A double gear that idles on a fixed 2 mm steel rod and links the first two stages of a toy's drive.

Distances run outward from the outer face of the rod's bracket.
- Input: a ten-tooth motor pinion, module 0.5, at 14.87 mm centres. Its teeth reach to 6.6 mm. Reduction 4.8:1.
- Output: ten teeth that drive a 50-tooth wheel at 15.30 mm centres, whose teeth lie at 3.1 to 4.6 mm.
- That wheel's tips reach 13.2 mm from its own axis, and its 4 mm hub fills 0.1 to 3.1 mm.
- A collar will hold the gear on the rod. The gear rubs on the bracket's face, which reaches up to 6.7 mm from the rod's axis. The next rod's bracket has its outer face in the same plane and begins 10.3 mm from this rod's axis.
- About 2,700 rpm, 1 mN·m, no oil.
- The mould opens straight. 50,000 needed each year.

It spins at 2,700 rpm on dry steel, so I mould it in PA6 with a 2.1 mm bore, free on the rod over its whole 6.1 mm length.

A 6 mm hub, 0.6 mm high, is the thrust face. It holds the 48-tooth wheel off the bracket and keeps the rubbing radius small. The wheel is 1.5 mm thick and ends at 2.2 mm from the bracket, which leaves 0.9 mm to the next wheel's teeth. Its tips reach 12.8 mm and pass that wheel's hub with 0.5 mm to spare. The small gear is 4 mm long and covers the mating teeth with margin at both ends.

A sprue scar on the hub would rub on the bracket. The sprue therefore stands on its own 2 mm boss, 8.5 mm from the axis, which passes outside the bracket's outline and 0.8 mm short of the next bracket. Both sets of teeth lie in one mould half, so they stay in line.

CAD program (FreeCAD, mm):

```python
"""Cluster gear. z = 0 is the hub's end, set 0.1 mm out from the bracket's outer face; Z points outward."""

import math
import FreeCAD as App
import Part
from FreeCAD import Vector

SIDES = (-1, 1)
lead_in = 0.3
module, pressure_angle = 0.5, 20
thinning, root_round = 0.03, 0.12  # backlash off each tooth, and the height of the rounded root
tip_extra = 0.2  # keeps the wheels in mesh when the rods part in their holes
pinion_teeth = 10
cluster_teeth = 48
pinion_shift = 0.5
cluster_shift = 0.2
pinion_d = 6.4
pinion_root_d = 3.9
wheel_t = 1.5
cluster_hub_d, cluster_hub_l, cluster_pinion_l = 6, 0.6, 4
gate_boss_d, gate_boss_r = 2, 8.5  # takes the cluster's sprue, whose scar runs clear between the brackets
loose_bore = 2.1  # runs on the rod


def sin(angle):
    return math.sin(math.radians(angle))


def cos(angle):
    return math.cos(math.radians(angle))


def tan(angle):
    return math.tan(math.radians(angle))


def polar(r, angle):
    return Vector(r * cos(angle), r * sin(angle), 0)


def teeth(count, shift, tip_d=None, root_d=None):
    """The outline of an involute spur gear, with a tooth on +X."""
    pitch_r = module * count / 2
    base_r = pitch_r * cos(pressure_angle)
    root_r = root_d / 2 if root_d else pitch_r - module * (1.25 - shift)
    tip_r = tip_d / 2 if tip_d else pitch_r + module * (1 + shift) + tip_extra
    thickness = module * (math.pi / 2 + 2 * shift * tan(pressure_angle)) - thinning

    def involute(r):
        angle = math.acos(min(base_r / r, 1))
        return math.tan(angle) - angle

    def half(r):
        return math.degrees(thickness / (2 * pitch_r) + involute(pitch_r) - involute(r))

    foot_r, step = root_r + root_round, 360 / count
    start_r = max(base_r, foot_r)
    flank = [start_r + (tip_r - start_r) * f for f in (0, 0.12, 0.35, 0.65, 1)]

    def side(middle, way):
        """One side of a tooth, from its foot to its tip."""
        spline = Part.BSplineCurve()
        spline.interpolate([polar(r, middle + way * half(r)) for r in flank])
        edges = [spline.toShape()]
        if foot_r < base_r:
            line = Part.LineSegment(polar(foot_r, middle + way * half(base_r)), polar(base_r, middle + way * half(base_r)))
            edges = [line.toShape()] + edges
        return edges

    outline = []
    for middle in [k * step for k in range(count)]:
        rising, falling = [side(middle, way) for way in SIDES]
        tip = Part.Arc(*[polar(tip_r, middle + way * half(tip_r)) for way in (-1, 0, 1)])
        root = Part.Arc(polar(foot_r, middle + half(foot_r)), polar(root_r, middle + step / 2), polar(foot_r, middle + step - half(foot_r)))
        outline += rising + [tip.toShape()] + falling[::-1] + [root.toShape()]
    return Part.Face(Part.Wire(outline))


def turned(*corners):
    """A room round Z, from the corners (r, z) of its wall."""
    outline = [(0, corners[0][1]), *corners, (0, corners[-1][1]), (0, corners[0][1])]
    half = Part.Face(Part.makePolygon([Vector(r, 0, z) for r, z in outline]))
    return half.revolve(Vector(0, 0, 0), Vector(0, 0, 1), 360)


def bore(d, length, lead=lead_in):
    """The room of a bore from z = 0 up, with a lead-in at both ends."""
    r = d / 2
    return turned((r + lead_in, 0), (r, lead), (r, length - lead), (r + lead_in, length))


cluster_l = cluster_hub_l + wheel_t + cluster_pinion_l

hub = Part.makeCylinder(cluster_hub_d / 2, cluster_hub_l)
wheel = teeth(cluster_teeth, cluster_shift).extrude(Vector(0, 0, wheel_t))
wheel.translate(Vector(0, 0, cluster_hub_l))
gate_boss = Part.makeCylinder(gate_boss_d / 2, cluster_hub_l, Vector(gate_boss_r, 0, 0))
pinion = teeth(pinion_teeth, pinion_shift, pinion_d, pinion_root_d).extrude(Vector(0, 0, cluster_pinion_l))
pinion.translate(Vector(0, 0, cluster_hub_l + wheel_t))

cluster = wheel.multiFuse([hub, gate_boss, pinion]).removeSplitter()
cluster = cluster.cut(bore(loose_bore, cluster_l))

result = cluster
Part.show(result)
```
